- Job: upper side member of a mobile robot's welded steel frame; it ties three posts together and carries the deck.
- Datum: mid-length, in the top face. Positions run along the member.
- Posts below, 31.75 mm square with 3 mm wall: at −345, −160 and +345. The ends must not stand out past the end posts.
- Cross members of the same section butt against the inner side at −20, +165 and +345, top faces level.
- The deck sheet lies on top. M6 screws hold it at −345 and +345 on the centreline; from above is the only access, and their threads need a 9 mm hole.
- Load: up to 360 N down at +165.
- Indoors, painted with the frame.
- 100 a year.

The posts and cross members are 31.75 mm square, so the same S235 tube with 3 mm wall gives level faces and simple butt welds. It is sawn square to 721.75 mm, which is 690 between the end posts plus one tube width, so both ends finish flush.

Between the posts at −160 and +345 the load gives 360 x 325 x 180/505 = 41.7 N m. The section modulus is about 2800 mm³, so the stress is 15 MPa. The section follows its neighbours rather than strength.

A 3 mm wall is too thin for a useful M6 thread, and a loose nut inside could not be reached. Two 9 mm holes in the top wall, at ±345, therefore take rivet nuts. They go through one wall only and leave the underside whole for the posts' welds.

The part in build123d (millimetres):

```python
"""Top rail. It runs along z, with the origin at mid-length on the tube's axis; the top face, where the brief's datum lies, is at y = TUBE / 2."""

from build123d import *

TUBE, TUBE_WALL, TUBE_R = 31.75, 3, 4.5
RIVET_NUTS = {4: (6, 11), 6: (9, 14)}
POST_Y = 345
DOWN = (Align.CENTER, Align.CENTER, Align.MAX)
ALONG_Y = Rot(-90, 0, 0)


def drill(d, depth):
    Cylinder(d / 2, depth, align=DOWN, mode=Mode.SUBTRACT)


def square_tube(low, high):
    with BuildSketch(Plane.XY.offset(low)) as section:
        RectangleRounded(TUBE, TUBE, TUBE_R)
        offset(amount=-TUBE_WALL, mode=Mode.SUBTRACT)
    extrude(section.sketch, high - low)


length = 2 * POST_Y + TUBE
size = 6
spots = (-POST_Y, POST_Y)

with BuildPart() as p:
    square_tube(-length / 2, length / 2)
    with Locations([Pos(0, TUBE / 2, z) * ALONG_Y for z in spots]):
        drill(RIVET_NUTS[size][0], TUBE_WALL)

result = p.part
```
